Customers who drive by belt stand their motor on feet. This part joins the round motor to a flat machine frame. The datum is the centre of the foot pattern, on the frame's surface.

- Motor body: steel, 70 mm radius, its axis 88.9 mm above the frame.
- The body has four M6 threads, 11 mm before and behind the datum and 15° either side of the bottom.
- Frame bolts: 8 mm, on 76.2 mm along the motor by 124 mm across (NEMA 56).
- The motor must shift at least 20 mm across to tension its belt.
- The belt pulls 400 N sideways at axis height, 133.5 mm ahead of the datum. Starting adds up to 13.2 N m about the axis.
- Nothing may touch the frame but the feet.
- Splashing water and dust, -20 to 40 °C.
- Yearly need: 12,000.

Sideways pull at axis height tries to tip the motor: 400 N x 88.9 / 124 = 287 N of lift on one pair of feet. Starting can add 13.2 N m / 0.124 m = 106 N, which makes 393 N. The base is one pressing from 3 mm steel, with a hollow ridge across it that is much stiffer than flat sheet.

The top of the ridge is a saddle of 70 mm radius that fits the body. It rises on both sides, so the body can't roll off the screws. At its lowest it stands 18.9 mm above the frame. The screws go in from below, and their heads stay more than 10 mm clear of the frame.

The ridge's sides lean 20° and its ends slope at 46°, with large radii, so the sheet draws without tearing. It narrows outward and leaves flat metal beside the slots. At a slot's inner end that flat reaches 8.5 mm from the bolt's centre, and a 16 mm washer needs 8 mm. With the ridge's sides 2.8 mm nearer the slots it would reach only 5.7 mm, and the washer would ride up the ridge's root and sit askew. The middle of the ridge stays 64 mm wide at its foot, so that the body screws' washers lie flat inside it.

The slots are 31 x 8.7 mm, long across the motor, which gives an 8 mm bolt 23 mm of belt adjustment, where 20 mm is needed. The wider ridge would miss that: even at mid-slot its flat would reach only 7.9 mm from the bolt's centre, and any shift takes one pair of bolts nearer the ridge. They are pierced after forming, so drawing doesn't shift them. Paint keeps rust off.

CAD program (CadQuery, mm):

```python
"""Base."""

from math import cos, radians, tan
import cadquery as cq

AXIS_HEIGHT = 88.9
FOOT_ALONG, FOOT_ACROSS, FOOT_SLOT = 76.2, 124, (31, 8.7)
BODY_D = 140
BODY_R = BODY_D / 2
BASE_SIZE = (97, 164)
BASE_T = 3
BASE_CORNER = 12
RIB_PLAN, RIB_TOE, RIB_SLOPE, RIB_DRAFT = [(32, 20), (16, 100)], 77, 46, 20  # leaves flats for 16 mm washers at the slots
RIB_ROUND, RIB_ROOT = 8, 5
BASE_SCREWS = [(x, angle) for x in (-11, 11) for angle in (-15, 15)]


def base_form(under):
    """All below the base's upper face, or below a face so much under it."""
    top, slope, draft, sunk = BASE_T - under, radians(RIB_SLOPE), radians(RIB_DRAFT), 10
    toe = RIB_TOE - under * tan(slope / 2) + sunk / tan(slope)

    side = RIB_PLAN + [(-x, y) for x, y in RIB_PLAN[::-1]]
    outline = side + [(-x, -y) for x, y in side]
    plan = cq.Wire.makePolygon([cq.Vector(x, y, top - sunk) for x, y in outline], close=True)
    plan = plan.fillet2D(25, [v for v in plan.Vertices() if abs(v.Y) < RIB_TOE])
    form = (
        cq.Workplane("XY", origin=(0, 0, top - sunk))
        .newObject([plan])
        .toPending()
        .offset2D((sunk + under) * tan(draft) - under / cos(draft), "intersection")
        .extrude(48, taper=RIB_DRAFT)
    )

    across = cq.Workplane("YZ", origin=(-BASE_SIZE[0], 0, 0))
    wedge = (
        across.polyline([(-toe, top - sunk), (toe, top - sunk), (0, top - sunk + toe * tan(slope))])
        .close()
        .extrude(2 * BASE_SIZE[0])
    )
    saddle = (
        cq.Workplane("YZ", origin=(-BASE_SIZE[0], 0, AXIS_HEIGHT))
        .circle(BODY_R + under)
        .extrude(2 * BASE_SIZE[0])
    )
    form = form.intersect(wedge.cut(saddle))
    form = (
        form.edges()
        .filter(lambda e: e.Center().z > top and abs(e.tangentAt(0.5).z) < 0.8)
        .fillet(RIB_ROUND - under)
    )

    slab = (
        cq.Workplane("XY", origin=(0, 0, -20))
        .box(BASE_SIZE[0] + 50, BASE_SIZE[1] + 50, 20 + top, centered=(True, True, False))
    )
    root = cq.selectors.BoxSelector(
        (-BASE_SIZE[0] / 2, -BASE_SIZE[1] / 2, top - 0.01),
        (BASE_SIZE[0] / 2, BASE_SIZE[1] / 2, top + 0.01),
    )
    return form.union(slab).edges(root).fillet(RIB_ROOT + under)


base = (
    cq.Workplane("XY", origin=(0, 0, -1))
    .box(*BASE_SIZE, 50, centered=(True, True, False))
    .edges("|Z")
    .fillet(BASE_CORNER)
)
slots = (
    cq.Workplane("XY", origin=(0, 0, -2))
    .rarray(FOOT_ALONG, FOOT_ACROSS, 2, 2)
    .slot2D(*FOOT_SLOT, 90)
    .extrude(52)
)
base = base.cut(slots).intersect(base_form(0)).cut(base_form(BASE_T))

for x, angle in BASE_SCREWS:
    screw = (
        cq.Workplane("XY", origin=(x, 0, AXIS_HEIGHT - BODY_R - BASE_T))
        .circle(3.5)
        .extrude(5)
        .rotate((0, 0, AXIS_HEIGHT), (1, 0, AXIS_HEIGHT), angle)
    )
    base = base.cut(screw)

result = base
```
